A tripod head stands on its aluminium hub, and this part gives the hub a durable thread for the tripod's 3/8-16 UNC screw, which stands 9 mm out of the tripod top. Measured up from the tripod's face, the hub has an M14 x 1 thread from 0 to 9 mm, then an 18.4 mm counterbore that is open at 15.5 mm; the part goes in from there. A tipping camera pulls on the screw with about 300 N, besides the tightening force, and the screw is changed often. We need 1,000 a year.

The pull is downward and the thread sees constant use, so the socket is turned from 303 stainless steel with a head on top. The tripod's screw draws that 18 mm head down on the counterbore's floor, so the M14 thread only has to keep the socket in place.

The socket is 12 mm long and starts 0.3 mm above the tripod's face, so it never holds the hub off the tripod. The UNC thread runs right through. A screwdriver slot, 1.5 mm wide and deep, crosses the head and leaves 10.5 mm of full thread below it, enough for the 9 mm screw. A relief between the M14 thread and the head lets the head seat flat; the wall there is still 1.5 mm. The head ends at 12.3 mm, well below the hub's top.

The part in FreeCAD (millimetres):

```python
"""Socket. Steel insert, screwed into the hub from above: the tripod's screw draws its head down.

z = 0 is the underside of the head, 9 mm above the tripod's face; z points up."""

import FreeCAD as App
import Part
from FreeCAD import Vector

SOCKET_D = 9.525
SOCKET_M, SOCKET_HEAD_D, SOCKET_L, SOCKET_SEAT = 14, 18, 12, 9
DRIVER_SLOT = 1.5

SOCKET_THREAD = (0.3 - SOCKET_SEAT, -2)
SOCKET_HEAD_H = SOCKET_L + SOCKET_THREAD[0]

start, end = SOCKET_THREAD
chamfer = 0.7

driver_slot = Part.makeBox(
    2 * SOCKET_HEAD_D,
    DRIVER_SLOT,
    2 * DRIVER_SLOT,
    Vector(-SOCKET_HEAD_D, -DRIVER_SLOT / 2, SOCKET_HEAD_H - DRIVER_SLOT),
)

lead_in = Part.makeCone(SOCKET_M / 2 - chamfer, SOCKET_M / 2, chamfer, Vector(0, 0, start))
thread = Part.makeCylinder(SOCKET_M / 2, end - start - chamfer, Vector(0, 0, start + chamfer))
neck = Part.makeCylinder((SOCKET_M - 1.4) / 2, -end, Vector(0, 0, end))
head = Part.makeCylinder(SOCKET_HEAD_D / 2, SOCKET_HEAD_H)
bore = Part.makeCylinder(SOCKET_D / 2, SOCKET_L + 2, Vector(0, 0, start - 1))

socket = lead_in.multiFuse([thread, neck, head]).cut(bore).cut(driver_slot).removeSplitter()

result = socket
Part.show(result)
```
